The volume dial of a pipette must click at every microlitre and stay put while the plunger is worked. A counter ring turns with the dial; this spring acts on it from above. Heights are from the bottom of the ring's notches.
- The ring has a crown of ten V notches, 1.15 mm deep, with flanks at 38°, between 4.6 and 5.6 mm radius.
- The ring must also be pressed down on its seat without tilting.
- The handle's bore is 17.9 mm across here. Two opposite ribs, 1.64 mm wide, reach in to 7.9 mm radius. From 1.9 mm upward each has a step, 1.2 mm wide, that reaches in to 7 mm and can back the spring.
- A nut barrel 7.4 mm across comes down into the middle, to 1.6 mm.
- Turning takes a fingertip's effort, about 25 N·mm at most.
- Play in turning under 0.1 µL, at 36° per µL.
- Damp air, 4 to 40 °C; 20,000 a year.

The nut's barrel needs the middle and the load must be even, so the spring is a flat ring with two noses opposite each other. Ten notches put both noses in a notch together, and they press the counter ring down without tilting it.

I stamp it from 0.15 mm stainless 301 strip, which is springy and does not rust. One V pressed straight across the blank makes both noses. They are rounded to 2.15 mm outside and their flanks stand at 45°, steeper than the notches' 38°, so the round part touches and not an edge.

The ring is 17.6 mm across with a 9.2 mm bore. Two keyways, a quarter turn from the noses, fit the ribs. At 1.75 mm wide they leave 0.06 mm a side, about 0.4° or 0.01 µL. Their inner corners have a round of only 0.15 mm, which clears the ribs' sharp corners by about 0.04 mm; a 0.3 mm round would foul them by about 0.02 mm. The steps back the ring there, and the arms between bend.

Fitted, the noses are pressed back 0.4 mm, and a crest lifts them 0.57 mm more. I estimate 2.4 N in a notch and 6.3 N on a crest, to be tested.

The part in CadQuery (millimetres):

```python
"""Detent spring, noses down. Z = 0 is the underside of the flat ring, fitted 1.75 mm above the bottom of the counter ring's notches."""

from math import cos, radians, sin
import cadquery as cq

PLAY = 0.1
RIB_R = 7.9
DETENT_R, DETENT_BORE_R, DETENT_T, KEYWAY_R, KEYWAY_W = 8.8, 4.6, 0.15, RIB_R - PLAY, 1.75
NOSE_R = 2
NOSE_ANGLE = 45
NOSE_FLAT = 0.5
NOSE_X = (2 * NOSE_R + DETENT_T) * sin(radians(NOSE_ANGLE)) + NOSE_FLAT * cos(radians(NOSE_ANGLE))
NOSE_DROP = (2 * NOSE_R + DETENT_T) * (1 - cos(radians(NOSE_ANGLE))) + NOSE_FLAT * sin(radians(NOSE_ANGLE))


def detent_strip(half):
    """A square of strip with one rounded V across it."""
    s, c = sin(radians(NOSE_ANGLE)), cos(radians(NOSE_ANGLE))
    outer = NOSE_R + DETENT_T
    nose_z = outer - NOSE_DROP  # centre of the nose's bend
    # ends of the right flank, on the strip's upper and lower side
    top_x, top_z = NOSE_X - outer * s, outer * c - NOSE_R
    top_foot_x, top_foot_z = NOSE_R * s, nose_z - NOSE_R * c
    low_x, low_z = NOSE_X - NOSE_R * s, NOSE_R * c - NOSE_R
    low_foot_x, low_foot_z = outer * s, nose_z - outer * c
    return (
        cq.Workplane("XZ")
        .moveTo(-half, DETENT_T)
        .lineTo(-NOSE_X, DETENT_T)
        .tangentArcPoint((-top_x, top_z), relative=False)
        .lineTo(-top_foot_x, top_foot_z)
        .threePointArc((0, nose_z - NOSE_R), (top_foot_x, top_foot_z))
        .lineTo(top_x, top_z)
        .tangentArcPoint((NOSE_X, DETENT_T), relative=False)
        .lineTo(half, DETENT_T)
        .lineTo(half, 0)
        .lineTo(NOSE_X, 0)
        .tangentArcPoint((low_x, low_z), relative=False)
        .lineTo(low_foot_x, low_foot_z)
        .threePointArc((0, nose_z - outer), (-low_foot_x, low_foot_z))
        .lineTo(-low_x, low_z)
        .tangentArcPoint((-NOSE_X, 0), relative=False)
        .lineTo(-half, 0)
        .close()
        .extrude(half, both=True)
    )


def detent_plan(height):
    keyways = (
        cq.Workplane("XY")
        .pushPoints([(KEYWAY_R + 1, 0), (-KEYWAY_R - 1, 0)])
        .box(2, KEYWAY_W, 2 * height)
        .edges("|Z")
        .fillet(0.15)  # clears the ribs' sharp corners
    )
    return (
        cq.Workplane("XY", origin=(0, 0, -height))
        .circle(DETENT_R)
        .circle(DETENT_BORE_R)
        .extrude(2 * height)
        .cut(keyways)
    )


# drawn free; backed at its keyways, it presses two noses on the crown: 2.4 N in a notch, 6.3 N on a crest
spring = detent_strip(DETENT_R + 1).intersect(detent_plan(2 * NOSE_DROP))

result = spring
```
